A drone's leg is a thin laminate tube, which can't be bolted to a bracket by its bare end. Design the end fitting. Distances run along the leg from the tube's upper end.

- Tube: 25 mm outside, 23 inside, with an M3 cross bolt 23 mm below its end. A plug, glued in beforehand, fills the tube where the bolt clamps it.
- Bracket: two cheeks with an 18.1 mm slot between them and M4 bolts across it, 21 and 35 mm above the tube's end. All three bolts are parallel.
- The cheeks start 14 mm above the tube's end, and the slot's roof lies 47.6 mm above it, sloping 13°.
- The leg leans 13° in the plane of the cheeks. A hard landing puts 64 N upward on its foot, 328 mm below the tube's end.
- The leg must unbolt for repair. 200 a year.

Two shapes have to meet here, a round socket for the tube and a flat tongue for the slot. I turn the part to 29 mm from 30 mm bar of 6061 and mill two flats on its upper end.

The socket is 25.1 mm in bore and 46 mm deep. That gives 3,600 mm² of glue, and the M3 cross bolt backs it up. The wall is just under 2 mm. At its mouth the landing bends the leg by 64 × 63 = 4,000 N mm, which the sleeve's ring alone would carry at 4 MPa.

The tongue is 18 mm thick, 0.1 under the slot, and starts 10 mm above the tube's end, so the round body stays below the cheeks. It ends 42 mm above the tube's end, 7 past the upper bolt, and has a 3 mm chamfer there. Between socket and tongue a 16 mm bore takes out weight.

The plug closes the tube, so the socket needs a vent. Without one, once the tube's end has passed the cross bolt's hole, 11 cm³ of air can leave only through the glue, and blows channels in it. I drill a 2 mm hole from the side into the 16 mm bore, 5 mm above the tube's end. It runs parallel to the bolts, where the landing's bending hardly stresses the wall, and stays 8 mm below the cheeks.

CAD program (CadQuery, mm):

```python
"""Leg sleeve. z runs up the leg from its foot, so the tube's upper end lies at z = 328."""

import cadquery as cq

CLEAR = {2: 2.2, 2.5: 2.7, 3: 3.2, 4: 4.2}
LEAD_IN = 0.3
BOND = 0.1  # on the diameter of a bonded seat
TUBE_D = 25
LEG_END = 328
SLEEVE_START, SLEEVE_END, SLEEVE_D, SLEEVE_BOLT = 282, 370, 29, 305
SLEEVE_CHAMFERS, SLEEVE_RELIEF = (1, 3), 16
SLEEVE_VENT = (2, LEG_END + 5)  # lets out the air ahead of the plugged tube
TONGUE_START, TONGUE_T, LEG_BOLTS = 338, 18, (349, 363)

r, (mouth, crown) = SLEEVE_D / 2, SLEEVE_CHAMFERS
sleeve = (
    cq.Workplane("XY", origin=(0, 0, SLEEVE_START))
    .circle(r)
    .extrude(SLEEVE_END - SLEEVE_START)
    .faces("<Z")
    .chamfer(mouth)
    .faces(">Z")
    .chamfer(crown)
    .faces("<Z")
    .workplane()
    .hole(TUBE_D + BOND, LEG_END - SLEEVE_START)
    .faces("<Z")
    .workplane()
    .hole(SLEEVE_RELIEF, TONGUE_START - SLEEVE_START)
    .faces("<Z")
    .edges(cq.selectors.RadiusNthSelector(0))
    .chamfer(LEAD_IN)
)

tongue_sides = (
    cq.Workplane("XY", origin=(0, 0, TONGUE_START))
    .pushPoints([(0, s * (TONGUE_T / 2 + r)) for s in (-1, 1)])
    .rect(2 * r, 2 * r)
    .extrude(SLEEVE_END - TONGUE_START)
)
leg_bolts = (
    cq.Workplane("XZ")
    .pushPoints([(0, z) for z in LEG_BOLTS])
    .circle(CLEAR[4] / 2)
    .extrude(SLEEVE_D, both=True)
)
sleeve_bolt = (
    cq.Workplane("XZ")
    .center(0, SLEEVE_BOLT)
    .circle(CLEAR[3] / 2)
    .extrude(SLEEVE_D, both=True)
)
# from the relief out through one side
vent = (
    cq.Workplane("XZ")
    .center(0, SLEEVE_VENT[1])
    .circle(SLEEVE_VENT[0] / 2)
    .extrude(-SLEEVE_D)
)

result = sleeve.cut(tongue_sides).cut(leg_bolts).cut(sleeve_bolt).cut(vent)
```
